One layer of a servo motor's stator core; 92 layers make 46 mm.

- Datum: the shaft's axis and the angle of the frame's guide pin.
- Frame: seat 120 mm (-0.035 to 0), shrunk on hot. The pin, 4 mm in diameter, reaches in to radius 58.2.
- Rotor: 78.2 mm over its largest rings, eight poles, up to 2000 rpm.
- Field: 0.7 T on average over the busiest tooth pitch.
- Twelve coils, one on each tooth, 47 turns of 0.95 mm wire, between 41.4 and 52.1 mm from the axis; a winding needle passes between them.
- Slot liners: 0.25 mm film between coils and steel, folded round the shoes into the slot's mouth.
- End insulators: four pegs of 2.8 mm at radius 56, 90° apart, the first 30° from the pin.
- Three weld seams join the stack and must not stand proud of it.
- Peak torque on the whole stack: 14.1 N m.
- 1,840,000 a year.

At 2000 rpm eight poles give 133 Hz, which 0.5 mm M400-50A sheet suits. Nearly two million pieces a year call for a progressive die.

The rim is 120.1 mm, so the frame grips by at least 0.1 mm before the sheets' own tolerance. The 79.2 mm bore leaves 0.5 mm round the rotor's rings.

Teeth are 11 mm wide. A tooth pitch at the bore is 20.7 mm, so each tooth carries 0.7 × 20.7 / 11 = 1.3 T. Shoes 18 mm wide gather the field and leave a slot mouth of 2.6 mm at the bore. The slot's floor starts 52.5 mm out, and the yoke is 5.7 mm at its thinnest, behind the slot's middle.

Four notches, 4.2 mm wide, lie behind teeth, where the yoke is deepest. One slides over the pin; the other three sink the weld seams below the rim. The four 3 mm peg holes also serve as pilots in the die.

The model, in FreeCAD:

```python
"""Stator lamination."""

import math
import FreeCAD as App
import Part
from FreeCAD import Vector

SHEET_T = 0.5
STATOR_D, STATOR_BORE, STATOR_TIGHT = 120, 79.2, 0.1
TEETH, TOOTH_W, SHOE_W, SHOE_BACK, YOKE, SLOT_R = 12, 11, 18, 41, 52.5, 0.5
TOOTH_PITCH = 360 / TEETH
NOTCH_W, NOTCH_FLOOR = 4.2, 57.5  # slides over the pin; the other three take the weld seams
PEG_CIRCLE_R, PEG_HOLE, PEG_ANGLE = 56, 3, TOOTH_PITCH
FILM_T = 0.25
Z = Vector(0, 0, 1)


def polar(r, angle):
    return r * math.cos(math.radians(angle)), r * math.sin(math.radians(angle))


def outline(points):
    """A closed outline through (u, v) or (u, v, corner radius)."""
    corners = [Vector(p[0], p[1], 0) for p in points]
    ends, arcs = [], []
    for i, p in enumerate(points):
        corner = corners[i]
        if len(p) == 2:
            ends.append((corner, corner))
            arcs.append(None)
            continue
        radius = p[2]
        back = (corners[i - 1] - corner).normalize()
        ahead = (corners[(i + 1) % len(corners)] - corner).normalize()
        half = back.getAngle(ahead) / 2
        length = radius / math.tan(half)
        first, last = corner + back * length, corner + ahead * length
        middle = corner + (back + ahead).normalize() * (radius / math.sin(half) - radius)
        ends.append((first, last))
        arcs.append(Part.Arc(first, middle, last).toShape())
    edges = []
    for i, arc in enumerate(arcs):
        if arc:
            edges.append(arc)
        edges.append(Part.LineSegment(ends[i][1], ends[(i + 1) % len(ends)][0]).toShape())
    return Part.Face(Part.Wire(edges))


def beside_tooth(u, v):
    """A point u along a tooth and v beside it, with the middle of the next slot on x."""
    return polar(math.hypot(u, v), math.degrees(math.atan2(v, u)) - TOOTH_PITCH / 2)


def slot_points(inset=0.0, start=STATOR_BORE / 2 - 2.5):
    """A slot about the x axis, from one side of its mouth round to the other; start: where it begins along the teeth."""
    half = math.radians(TOOTH_PITCH / 2)
    side = [(*beside_tooth(SHOE_BACK + inset, TOOTH_W / 2 + inset), SLOT_R - inset), (*beside_tooth(YOKE - inset, TOOTH_W / 2 + inset), SLOT_R - inset)]
    lip = [beside_tooth(start, SHOE_W / 2 + inset), (*beside_tooth(SHOE_BACK + inset, SHOE_W / 2 + inset), SLOT_R - FILM_T + inset)]
    return [*lip, *side, ((YOKE - inset) / math.cos(half), 0, SLOT_R - inset), *[(p[0], -p[1], *p[2:]) for p in (lip + side)[::-1]]]


lamination = Part.makeCylinder((STATOR_D + STATOR_TIGHT) / 2, SHEET_T)
# the seam of the bore lies in a slot mouth
bore = Part.makeCylinder(STATOR_BORE / 2, SHEET_T).rotated(Vector(), Z, TOOTH_PITCH / 2)
lamination = lamination.cut(bore)

slot = outline(slot_points()).extrude(Z * SHEET_T)
slots = [slot.rotated(Vector(), Z, TOOTH_PITCH * (i + 0.5)) for i in range(TEETH)]

notch = outline([
    (NOTCH_FLOOR, -NOTCH_W / 2, 0.4),
    (NOTCH_FLOOR + 8, -NOTCH_W / 2),
    (NOTCH_FLOOR + 8, NOTCH_W / 2),
    (NOTCH_FLOOR, NOTCH_W / 2, 0.4),
]).extrude(Z * SHEET_T)
notches = [notch.rotated(Vector(), Z, 90 * i) for i in range(4)]

pegs = [Part.makeCylinder(PEG_HOLE / 2, SHEET_T, Vector(*polar(PEG_CIRCLE_R, PEG_ANGLE + 90 * i), 0)) for i in range(4)]

lamination = lamination.cut(slots + notches + pegs).removeSplitter()

result = lamination
Part.show(result)
```
